- Job: shed rain and spray from an outdoor switchgear box to IP54, close its top, and complete its door frame.
- Datum: middle of the box's upper front edge. x runs along, y back, z up.
- The walls are 2 mm aluminium sheet and end at z = 0. Outside faces: y = 0 and x = ±465. This part is welded to them.
- At the rear the walls turn in from x = ±465 to ±433, with their outer face at y = 210.
- The frame must be flat there for a seal. Three door posts with 7.1 mm shanks go in at x = −225, 0 and 225, z = −22.
- In front, a truss stands 10 mm away, but lower down. The top 100 mm are free to y = −30, apart from a radio box below z = −19 at x = −400 to −252.
- Ten are needed each year.

Water must not run down into the front joint, so the roof lies on top of the walls and reaches past the front. There it turns down in an 18 mm lip, whose inner face stands 2 mm off the wall. Drops fall from the lip, below the weld. It ends at z = −16, 3 mm above the radio box.

At the rear a 32 mm flange turns down flush with y = 210, and carries three 7.1 mm holes for the posts. It ends at x = ±432.5, 0.5 mm short of the walls' returns. Flat tabs run on over the returns to the corners, and the 1.5 mm reliefs beside them are welded shut.

The sheet is 2 mm 5052, which matches the walls for welding and holds the pressed posts. It is 930 mm long, cut by laser and folded twice. Powder coating follows once the box is welded, so that it covers the seams.

The model, in build123d:

```python
"""Cabinet roof. Its x and y are the brief's y and z, and its z is the brief's x."""

from collections import namedtuple
from build123d import *

PITCHES = {3: 0.5, 4: 0.7, 5: 0.8, 6: 1, 8: 1.25, 10: 1.5, 12: 1.75, 16: 2}  # ISO 261 coarse
CABINET_W, CABINET_D, CABINET_T = 930, 210, 2
CABINET_Z = 467
CABINET_TOP = 1023
RETURN, ROOF_LIP, RELIEF = 32, 18, 1.5
DOOR_IN = 22
FLOOR_SCREWS, ROOF_SCREWS = ([(x, z) for x in (-225, 0, 225)] for z in (CABINET_Z + DOOR_IN, CABINET_TOP - DOOR_IN))
DOOR_SHANK = 7.1
UP = (Align.CENTER, Align.CENTER, Align.MIN)
X, Y, Z = Vector(1, 0, 0), Vector(0, 1, 0), Vector(0, 0, 1)
Bore = namedtuple("Bore", "at along d depth kind", defaults=("plain",))  # plain, pointed (blind), reamed, dowel (reamed, blind), tapped, fine (tapped), blind (tapped)


def frame(at, z=Z, x=None):
    """A place at a point, with its z and x axes."""
    z = Vector(z).normalized()
    x = Vector(x) if x is not None else (Y if abs(z.X) > 0.9 else X)
    return Location(Plane(origin=at, z_dir=z, x_dir=x - z * x.dot(z)))


def fold_section(points, t, r):
    """The section of a folded sheet. The points follow its outer face, and every bend turns left."""
    outer = [Vector(p) for p in points]
    normals = [Z.cross(b - a).normalized() for a, b in zip(outer, outer[1:])]
    inner = [p + (m + n) * (t / (1 + m.dot(n))) for p, m, n in zip(outer, normals[:1] + normals, normals + normals[-1:])]
    with BuildSketch() as section:
        with BuildLine():
            FilletPolyline(*outer, radius=r + t)
            FilletPolyline(*inner, radius=r)
            Line(outer[0], inner[0])
            Line(outer[-1], inner[-1])
        make_face()
    return section.sketch


def drill(holes):
    for h in holes:
        with Locations(frame(h.at, h.along)):
            Cylinder(h.d / 2, h.depth, align=UP, mode=Mode.SUBTRACT)
            if h.kind == "blind":  # the tap drill goes three pitches deeper
                Cylinder((h.d - PITCHES[h.d]) / 2, h.depth + 3 * PITCHES[h.d], align=UP, mode=Mode.SUBTRACT)
            if h.kind in ("pointed", "dowel"):  # the drill's point of 118 degrees
                with Locations((0, 0, h.depth)):
                    Cone(h.d / 2, 0, 0.3 * h.d, align=UP, mode=Mode.SUBTRACT)


ROOF_FOLD = [(CABINET_D, CABINET_T - RETURN), (CABINET_D, CABINET_T), (-2 * CABINET_T, CABINET_T), (-2 * CABINET_T, CABINET_T - ROOF_LIP)]


def corner_tabs(half, to):
    """At the rear corners, the flange makes way for the walls' returns, and a flat tab closes the corner. Its relief is welded shut."""
    root = CABINET_D - 3 * CABINET_T
    with Locations(*((CABINET_D, 0, s * CABINET_W / 2) for s in (-1, 1))):
        Box(2 * (CABINET_D - root), 100, 2 * RETURN + 1, mode=Mode.SUBTRACT)
    inner = CABINET_W / 2 - RETURN - 0.5 + RELIEF
    with Locations(*((root, 0, s * (inner + half) / 2) for s in (-1, 1))):
        Box(to - root, CABINET_T, half - inner, align=(Align.MIN, Align.MIN, Align.CENTER))


with BuildPart() as roof:
    extrude(fold_section(ROOF_FOLD, CABINET_T, CABINET_T), amount=CABINET_W / 2, both=True)
    corner_tabs(CABINET_W / 2, CABINET_D)
    drill([Bore((CABINET_D, z - CABINET_TOP, x), -X, DOOR_SHANK, CABINET_T) for x, z in ROOF_SCREWS])

result = roof.part
```
